A lamp tower about a metre tall stands on a robot's thin steel deck. This part backs the deck, so that a push on the tower's head doesn't buckle it. Datum: the tower's axis at the deck's underside; x across the robot, z up.

- Deck: 1.2 mm steel, flat for 320 mm across.
- Column: six M5 screws from below, on radius 91 at 0, 60, 120 degrees and so on.
- Lamp holders: six M4 screws from below, on radius 87 at 30, 90 degrees and so on.
- All the tower's leads come down through a 104 mm opening on the axis.
- The tower must be earthed here.
- Load: 60 N sideways at the head, which is 58 N m at the deck, or 85 N m from front or rear.
- Room: screw tubes beyond x = ±160, a screen 125 mm in front, wiring from 43 mm below the deck.
- 300 a year.

The big lead opening removes the metal just where bending is greatest. A 2 mm plate across the deck would have about 60 mm³ of section modulus left beside it. Half of the 58 N m goes to each side, and 29,000 / 60 = 480 MPa would bend it for good.

So I fold both long edges down by 40 mm, to a channel 200 mm wide. The modulus at the opening rises to about 1,700 mm³ and the stress falls to 17 MPa. A push from front or rear puts 85,000 / 200 = 425 N on each flange, about 40 MPa.

DC01, laser cut and bent, is enough at that stress, and it spot-welds well to the deck. The length of 314 mm uses nearly all the flat and stays clear of the screw tubes.

The M5 holes are 6 mm and the M4 holes 5 mm, so both patterns find their threads. A stud pressed in at one end takes the earth leads.

The model, in CadQuery:

```python
"""Tower beam. Spot welded under the deck; the column is screwed through it."""

import math
import cadquery as cq

BEAM, BEAM_T = (314, 200, 40), 2
BEAM_STUD = (-140, 60)
LAMPS, LAMP_R = 6, 87
LAMP_ANGLES = [270 + k * 360 / LAMPS for k in range(LAMPS)]
RIB_R = 97
SCREW_PORT_R = RIB_R - 6
DUCT_D = 104


def ring(radius, count, start=0.0):
    return [(radius * math.cos(math.radians(start + k * 360 / count)), radius * math.sin(math.radians(start + k * 360 / count))) for k in range(count)]


COLUMN_SCREWS = ring(SCREW_PORT_R, LAMPS)
HOLDER_SCREWS = ring(LAMP_R, LAMPS, LAMP_ANGLES[0])

long, wide, deep = BEAM
inside = (
    cq.Workplane("XY", origin=(0, 0, -deep))
    .box(long, wide - 2 * BEAM_T, deep - BEAM_T, centered=(True, True, False))
    .edges("|X and >Z")
    .fillet(BEAM_T)
)
beam = (
    cq.Workplane("XY", origin=(0, 0, -deep))
    .box(long, wide, deep, centered=(True, True, False))
    .edges("|X and >Z")
    .fillet(2 * BEAM_T)
    .cut(inside)
)

result = (
    beam.faces(">Z")
    .workplane(origin=(0, 0, 0))
    .pushPoints([(0, 0)])
    .hole(DUCT_D)
    .pushPoints(COLUMN_SCREWS)
    .hole(6)
    .pushPoints(HOLDER_SCREWS)
    .hole(5)
    .pushPoints([BEAM_STUD])
    .hole(4)
)
```
